- Hollow shaft on which a robot's head turns ±90°. Four leads of 2.5 to 3 mm run up inside and twist there.
- Datum: top face of the upper bearing; up is positive.
- Two bearings, 40 × 52 × 7: from −7 to 0 and from −41 to −34. A spacer below the lower one ends at −47.
- At −47 a stop plate and a gear are bolted on, with four M3 screws in a rectangle, 19 mm from left to right and 24.5 mm from front to rear. The gear's 23.9 mm spigot centres in the shaft.
- A magnet ring of 38 mm bore sits at +5.
- The head's yoke has its underside at +111. It rests on the shaft's 38 mm end, which reaches 2 mm into it, with the same M3 rectangle.
- Leads leave below the yoke: one right, one left, two in front, through 14 mm bushes.
- Load: 100 N down, 165 mm off the axis; 3.2 N m of drive torque.
- 1,000 a year.

Bearings, magnet and yoke all have to run true to one axis, so this is a lathe part: 6061-T6, 160 mm long, bored 24 mm from both ends.

One cut, 40.015 mm across and 47 mm long, seats both bearings with a light press and keeps them in line. Above it a 44 mm collar rests on the upper inner ring and carries the head's weight; its top is the magnet's seat. From there the tube is 38 mm to the end.

The 7 mm wall is there for the screws. M3 threads 10 mm deep sit in its middle, with at least 2 mm of metal on either side.

Three 14 mm cross holes let the leads out. The pair at right and left is the weakest place. There 16.5 N m meets about 40,000 mm⁴ at a radius of 18 mm, which gives some 7 MPa. The front hole is set 20 mm higher, so the three do not share one section.

The part in FreeCAD (millimetres):

```python
"""Yaw tube. Heights count from the floor: the brief's datum, the top face of the upper bearing, is at z = 833 (SUPPORT_TOP). The front is -y."""

import FreeCAD as App
import Part
from FreeCAD import Vector

NECK_TOP = 944
SHOULDER_Z = 790
YAW_BEARING = (40, 52, 7)  # 6808
YAW_HIGH = SHOULDER_Z + 36
SUPPORT_TOP = YAW_HIGH + YAW_BEARING[2]
TUBE_Z, TUBE_D, TUBE_BORE, TUBE_COLLAR = SHOULDER_Z - 4, 38, 24, 44
TUBE_BOLTS = (19, 24.5)
ENCODER_Z = SUPPORT_TOP + 5
PRESS = 0.015
TUBE_WAY_D = 14
TUBE_WAYS = [((1, 0, 0), 900), ((-1, 0, 0), 900), ((0, -1, 0), 920)]


def grid(w, h, x=0, y=0):
    return [(x + a * w / 2, y + b * h / 2) for a in (-1, 1) for b in (-1, 1)]


def turned(*profile):
    """A solid of revolution about z through (diameter, height) corners."""
    points = [Vector(d / 2, 0, z) for d, z in profile]
    face = Part.Face(Part.makePolygon(points + points[:1]))
    return face.revolve(Vector(0, 0, 0), Vector(0, 0, 1), 360)


def tapped(at, way, d, depth, pitch):
    """A blind tapped hole, drilled three pitches deeper, to the drill's point."""
    core = d - pitch
    hole = turned((0, 0), (d, 0), (d, depth), (core, depth), (core, depth + 3 * pitch), (0, depth + 3 * pitch + 0.3 * core))
    hole.Placement = App.Placement(Vector(*at), App.Rotation(Vector(0, 0, 1), Vector(*way)))
    return hole


TUBE_TOP, TUBE_TAP = NECK_TOP + 2, 10
TUBE_PROFILE = [(YAW_BEARING[0] - 1, TUBE_Z), (YAW_BEARING[0] + PRESS, TUBE_Z + 0.5), (YAW_BEARING[0] + PRESS, SUPPORT_TOP), (TUBE_COLLAR, SUPPORT_TOP), (TUBE_COLLAR, ENCODER_Z), (TUBE_D, ENCODER_Z), (TUBE_D, TUBE_TOP - 0.5), (TUBE_D - 1, TUBE_TOP)]

tube = turned((TUBE_BORE, TUBE_Z), *TUBE_PROFILE, (TUBE_BORE, TUBE_TOP))
tube = tube.cut([tapped((x, y, z), (0, 0, way), 3, TUBE_TAP, 0.5) for x, y in grid(*TUBE_BOLTS) for z, way in ((TUBE_Z, 1), (TUBE_TOP, -1))])
tube = tube.cut([Part.makeCylinder(TUBE_WAY_D / 2, TUBE_D, Vector(0, 0, z), Vector(*way)) for way, z in TUBE_WAYS])

result = tube
Part.show(result)
```
